The upper leg of a walking robot joins hip to knee, 150 mm apart, and holds the actuator that drives the knee through a crank and rod. From the hip axis at that actuator's face (x to the knee, y towards the rod, z outboard): the can has four M3 threads on 54 mm and a 34 mm flange passing outward, and the hip's housing six M3 on 74 mm; the 10 mm knee axle starts at z = 15, its bearings at 18.5, and a strap at z = 38.2 holds its outer end, on M3 screws near x = 94 and 110. The rod pulls with up to 1164 N at z = 28; the crank's 13 mm boss, at 20 mm radius and from z = 7 up, must stop at 35.5° and 149° from x, and a 16 x 14 x 8 mm rubber bumper must catch the folding shank. An outer cover is screwed on at (56, 29.5), (54, -9) and (82, 1). We need 10,000 a year.

Everything hangs on one plate, so I die-cast it in A380 aluminium with its posts and stops, machine the holes and the axle seat, and paint it black.

The plate is about 4 mm thick and steps 12 mm outboard towards the knee, which keeps the axle's boss short. Near x = 92 the rod still runs 19 mm outside the plate's middle: 1164 x 19 = 22 N·m. A bare plate, some 52 mm wide there, would see 22,000 / (52 x 4² / 6) + 1164 / (52 x 4) = 164 MPa, beyond the alloy's yield of 160. Ribs along both edges, up to z = 21, carry this and run out in ramps. A 3.5 mm brace continues the lower rib to the bumper's seat.

A curved wall, 3.4 mm thick at 22.3 mm radius, stops the crank at both of its ends. A long cast post carries the strap's screws.

The part in CadQuery (millimetres):

```python
"""Left thigh. Here z counts from 59 mm inboard of the actuator's face, so that face, the brief's z = 0, lies at THIGH_Z."""

from math import acos, asin, cos, degrees, radians, sin, tan
import cadquery as cq

DRAFT, WALL, SKIN = 1, 2.5, 2.3  # draft in degrees, wall under the heads of the cover's screws, wall of the cover
CLEAR = {3: 3.4, 4: 4.5}  # clearance holes for M3 and M4
WELL = 7
STOCK = 0.8  # half of it is left on the end of the axle's boss, which is machined
CAN_PCD = 54
FLANGE_D = 34
FOLD = 26
KNEE_SWING = 110
KNEE_OVER, BUMPER, BUMPER_AT, SEAT_T = 3.5, (16, 14, 8), (-55, 11.5), 4.5  # folded past its rest, the shank squeezes a bumper before the crank stops
HOUSING_PCD = 74
THIGH, THIGH_Z, THIGH_T, HUB_R, KNEE_R = 150, 59, 4, 43, 15.5
THIGH_STEP = [(48, THIGH_Z, THIGH_T), (70, 61.5, 4), (92, 66, 4), (121, 68.5, 4.5), (144, 71, 3.7)]  # x, inner face, thickness
RIB_TOP, RIB_RAMPS = 80, (2, 27, 102, 148)  # the thigh's ribs run out in ramps: x at foot, crest, crest and foot
BRACE_T, BRACE_FROM = 3.5, (39, -23)  # it carries the lower rib on to the bumper's seat
COVER_CUT, COVER_CUT_UNDER, THIGH_GATE = 121, 68, (9, 2.2)
COVER_SCREWS, COVER_SEAT = [(56, 29.5), (54, -9), (82, 1)], 74.5
LEG_Z = 87
CRANK = 20
CRANK_BOSS = 13
STOP_AT = 22.3
STOP_T = 3.4
STOP_H = 9
BEARING = (10, 19, 5)  # 6800
AXLE_Z = 74
AXLE_HEAD = (13, 2.5)
CHEEK_TURN = 179
CHEEK_HOLES = [(40, 0), (56, 0)]
SHANK = 160
SHANK_RISE = 4
FORK_W = 19
SHANK_TURN = FOLD + degrees(asin(SHANK_RISE / SHANK))
CRANK_TURN = SHANK_TURN + degrees(asin(SHANK_RISE / CRANK))


def polar(r, angle):
    return cq.Vector(r * cos(radians(angle)), r * sin(radians(angle)), 0)


def ring(pcd, count=4, first=45):
    return [polar(pcd / 2, first + 360 * k / count).toTuple()[:2] for k in range(count)]


def cones(spots, d, z0, z1, draft=DRAFT):
    """Drafted bosses or core pins, d across at z0 and narrower at z1 (wider, with a negative draft)."""
    h = abs(z1 - z0)
    cone = cq.Solid.makeCone(d / 2, d / 2 - h * tan(radians(draft)), h, cq.Vector(0, 0, 0), cq.Vector(0, 0, 1 if z1 > z0 else -1))
    return cq.Workplane(origin=(0, 0, z0)).pushPoints(spots).eachpoint(lambda loc: cone.moved(loc), True)


def rods(spots, d, z0, z1):
    return cq.Workplane(origin=(0, 0, z0)).pushPoints(spots).circle(d / 2).extrude(z1 - z0)


def post(ends, width, top):
    """A drafted wall with round ends, width across at its top."""
    a, b = [cq.Vector(x, y, THIGH_Z) for x, y in ends]
    foot = width + 2 * (top - THIGH_Z) * tan(radians(DRAFT))
    plane = cq.Plane((a + b) * 0.5, b - a, cq.Vector(0, 0, 1))
    return cq.Workplane(plane).slot2D((b - a).Length + foot, foot).extrude(top - THIGH_Z, taper=DRAFT)


LUGS = ring(HOUSING_PCD, 6, 30)


def thigh_outline(z, inset):
    """The outline at the height z, drawn in by inset."""
    hub, knee = HUB_R - inset, KNEE_R - inset
    tip = cq.Vector(THIGH, 0, 0)
    a, b, c, d = polar(hub, 86), tip + polar(knee, 35), tip + polar(knee, -90), polar(hub, -62)
    edges = [
        cq.Edge.makeThreePointArc(d, cq.Vector(-hub, 0, 0), a),
        cq.Edge.makeBezier([a, a + polar(70, -4), b - polar(28, -55), b]),
        cq.Edge.makeThreePointArc(b, tip + polar(knee, -30), c),
        cq.Edge.makeBezier([c, c - cq.Vector(60, 0, 0), d + polar(45, 28), d]),
    ]
    return cq.Wire.assembleEdges(edges).translate(cq.Vector(0, 0, z))


def thigh_prism(z0, z1, inset0, inset1):
    return cq.Workplane(obj=cq.Solid.makeLoft([thigh_outline(z0, inset0), thigh_outline(z1, inset1)]))


def under_step(share):
    """All that lies inboard of the thigh's plate, and that share of its thickness."""
    line = [(x, z + share * t) for x, z, t in THIGH_STEP]
    return (
        cq.Workplane("XZ")
        .spline(line, tangents=[(1, 0), (1, 0)])
        .lineTo(250, line[-1][1])
        .lineTo(250, 0)
        .lineTo(-100, 0)
        .lineTo(-100, line[0][1])
        .close()
        .extrude(100, both=True)
    )


CHEEK_Z = LEG_Z + FORK_W / 2 + 0.7
BUMPER_SEAT = cq.Location((THIGH, 0, THIGH_Z), (0, 0, 1), SHANK_TURN) * cq.Location((BUMPER_AT[0], BUMPER_AT[1] + BUMPER[2], 0))
CHEEK_SCREWS = [(polar(x, CHEEK_TURN) + cq.Vector(THIGH, 0, 0)).toTuple()[:2] for x, _ in CHEEK_HOLES]

seat, floor, knee = COVER_SEAT + WALL, THIGH_Z + THIGH_T, [(THIGH, 0)]
gap = degrees(acos((CRANK**2 + STOP_AT**2 - ((CRANK_BOSS + STOP_T) / 2) ** 2) / (2 * CRANK * STOP_AT)))
brace = (BRACE_FROM, (BUMPER_SEAT * cq.Location((-BUMPER[0] / 2, SEAT_T / 2, 0))).toTuple()[0][:2])

# along both edges, inside the cover
ribs = (
    thigh_prism(THIGH_Z, RIB_TOP, SKIN + 0.4, SKIN + 1.2)
    .cut(thigh_prism(THIGH_Z, RIB_TOP, SKIN + 3.6, SKIN + 3.1))
    .intersect(
        cq.Workplane(origin=(0, 0, THIGH_Z))
        .polyline([(5, -50), (COVER_CUT_UNDER - 2, -50), (COVER_CUT_UNDER - 2, 0), (COVER_CUT - 2, 0), (COVER_CUT - 2, 50), (5, 50)])
        .close()
        .extrude(30, taper=3)
    )
    .intersect(
        cq.Workplane("XZ")
        .polyline(list(zip(RIB_RAMPS, (THIGH_Z, RIB_TOP, RIB_TOP, THIGH_Z))))
        .close()
        .extrude(HUB_R, both=True)
    )
)

# the bumper's seat, square to the shank
spread = 2 * (LEG_Z - THIGH_Z) * tan(radians(DRAFT))
seat_wall = (
    cq.Workplane(cq.Plane(BUMPER_SEAT))
    .center(0, SEAT_T / 2)
    .rect(BUMPER[0] + 2 + spread, SEAT_T + spread)
    .extrude(LEG_Z + STOP_H - THIGH_Z, taper=DRAFT)
)

# the crank stops at both ends of this wall
start, end = CRANK_TURN + KNEE_SWING + gap, CRANK_TURN - KNEE_OVER - gap + 360
middle, inner, outer = (start + end) / 2, STOP_AT - STOP_T / 2, STOP_AT + STOP_T / 2
stop_wall = (
    cq.Workplane(origin=(0, 0, floor))
    .moveTo(*polar(outer, start).toTuple()[:2])
    .threePointArc(polar(outer, middle), polar(outer, end))
    .threePointArc(polar(STOP_AT, end) + polar(STOP_T / 2, end + 90), polar(inner, end))
    .threePointArc(polar(inner, middle), polar(inner, start))
    .threePointArc(polar(STOP_AT, start) + polar(STOP_T / 2, start - 90), polar(outer, start))
    .close()
    .extrude(STOP_H, taper=DRAFT)
)

thigh = (
    thigh_prism(THIGH_Z - 1, 80, -0.1, 0.4)
    .intersect(under_step(1))
    .union(ribs)
    .union(cones(COVER_SCREWS, WELL + 3, seat, THIGH_Z - 1, -DRAFT))
    # the cheek's post, its buttress and the brace
    .union(post(CHEEK_SCREWS, 7, CHEEK_Z))
    .union(post((COVER_SCREWS[2], CHEEK_SCREWS[1]), 6, seat - 0.5))
    .union(post(brace, BRACE_T, RIB_TOP))
    .union(seat_wall)
    .cut(under_step(0))
    # a flat where the gate is trimmed
    .union(cq.Workplane(origin=(0.9 - HUB_R, 0, THIGH_Z)).box(2, *THIGH_GATE, centered=(True, True, False)))
    .cut(cones(COVER_SCREWS, WELL - 0.8, COVER_SEAT, THIGH_Z - 1, -DRAFT))
    .cut(cones(COVER_SCREWS, CLEAR[3], seat, COVER_SEAT, -2))
    .union(stop_wall)
    .cut(cones([(0, 0)], FLANGE_D + 1, THIGH_Z, floor, -2))
    .union(cones(knee, 18, LEG_Z - FORK_W / 2 - 0.8, AXLE_Z, -3))
    .union(cones(knee, AXLE_HEAD[0], LEG_Z - FORK_W / 2 + STOCK / 2, AXLE_Z, -3))
    .cut(cones(knee, BEARING[0] - 1, LEG_Z - FORK_W / 2 + STOCK / 2, AXLE_Z + 0.5, 3))
)

result = (
    thigh.cut(rods(ring(CAN_PCD) + LUGS, CLEAR[3], THIGH_Z, THIGH_Z + THIGH_T))
    .cut(rods(CHEEK_SCREWS, 3, CHEEK_Z - 7.5, CHEEK_Z))
    .cut(rods(CHEEK_SCREWS, 2.5, CHEEK_Z - 10, CHEEK_Z))
    .cut(rods(knee, BEARING[0] + 0.04, AXLE_Z, LEG_Z))
    .cut(rods(knee, CLEAR[4], THIGH_Z, AXLE_Z))
    .cut(rods(knee, AXLE_HEAD[0] + 3, LEG_Z - FORK_W / 2, LEG_Z))
)
```
